This cover closes the underside of a robot's base against coolant, and comes off for wiring. It lies in a recess 120.6 mm across, on a ledge 4.5 mm above the stand, and spans a 102 mm opening. The ledge has eight M3 threads on a 113 mm circle and, inside them, an O-ring of 1 mm cord in a groove 0.8 mm deep. The screws have button heads 1.65 mm high, and nothing may touch the stand. It carries no load but the O-ring's push. We need 600 a year.

A flat disc does the job, because the groove is already in the ledge. I cut it by laser from 5052-H32 sheet, which resists coolant and needs no tool.

Thickness is the one real choice. The recess is 4.5 mm deep and the heads take 1.65 mm, so anything over 2.85 mm would stand on the heads. At 2 mm the heads end 0.85 mm above the stand. The screws are 43 mm apart, a short span for the sheet to press a 1 mm cord down.

The disc is 120 mm across, which leaves 0.3 mm a side in the recess. Its holes are 3.4 mm, with 1.8 mm of metal outside them. Tumbling takes off the burr, so that the sheet lies flat on the ledge.

The model, in CadQuery:

```python
"""Base cover. z = 0 is its underside, 2.5 mm above the stand."""

import cadquery as cq

CLEAR = {2: 2.4, 2.5: 2.9, 3: 3.4, 4: 4.5, 8: 9}
COVER_R = 60
COVER = 2
COVER_SCREW_R = 56.5
COVER_SCREWS = 8

cover = (
    cq.Workplane("XY")
    .circle(COVER_R)
    .extrude(COVER)
    .faces(">Z")
    .workplane(origin=(0, 0, COVER))
    .polarArray(COVER_SCREW_R, 180 / COVER_SCREWS, 360, COVER_SCREWS)
    .hole(CLEAR[3])
)

result = cover
```
